- Job: gives the screws of a removable battery cover something to hold in, on a box of thin aluminium sheet.
- Cover: 2 mm sheet, held by M4 × 8 screws.
- Four places in each of two battery bays, just inside the open front and against the side walls, which are 3 mm thick.
- The battery's face begins 19 mm behind the opening, and its edge overlaps these places.
- One more place per bay is on the outside of the 2 mm rear panel, under a lip of the cover that reaches 10 mm past the panel.
- Rubber buffers push the cover outward. It is opened at every battery change.
- Outdoors; 600 a year.

An M4 thread cannot go into the edge of a 3 mm wall, so each screw gets a small block welded to the sheet. At 600 a year the block should be almost free to make: 10 × 20 mm flat bar in 6061, sawn off at 12 mm, with one M4 hole tapped through.

The 10 mm width just fills the lip behind the rear panel, so one block serves all ten places. The 20 mm side gives the weld its length. After the 2 mm cover, a screw has 6 mm in the thread, one and a half diameters, which suits a cover that is opened often. At 12 mm long, the block ends 7 mm short of the battery.

The part in FreeCAD (millimetres):

```python
"""Battery block."""

import FreeCAD as App
import Part
from FreeCAD import Vector

CASE_BLOCK = (10, 20, 12)


def make_battery_block():
    """Takes a screw of the cover, and stands 7 clear of the battery."""
    wide, deep, long = CASE_BLOCK
    block = Part.makeBox(wide, deep, long, Vector(-wide / 2, -deep / 2, 0))
    hole = Part.makeCylinder(4 / 2, long)
    return block.cut(hole)


result = make_battery_block()
Part.show(result)
```
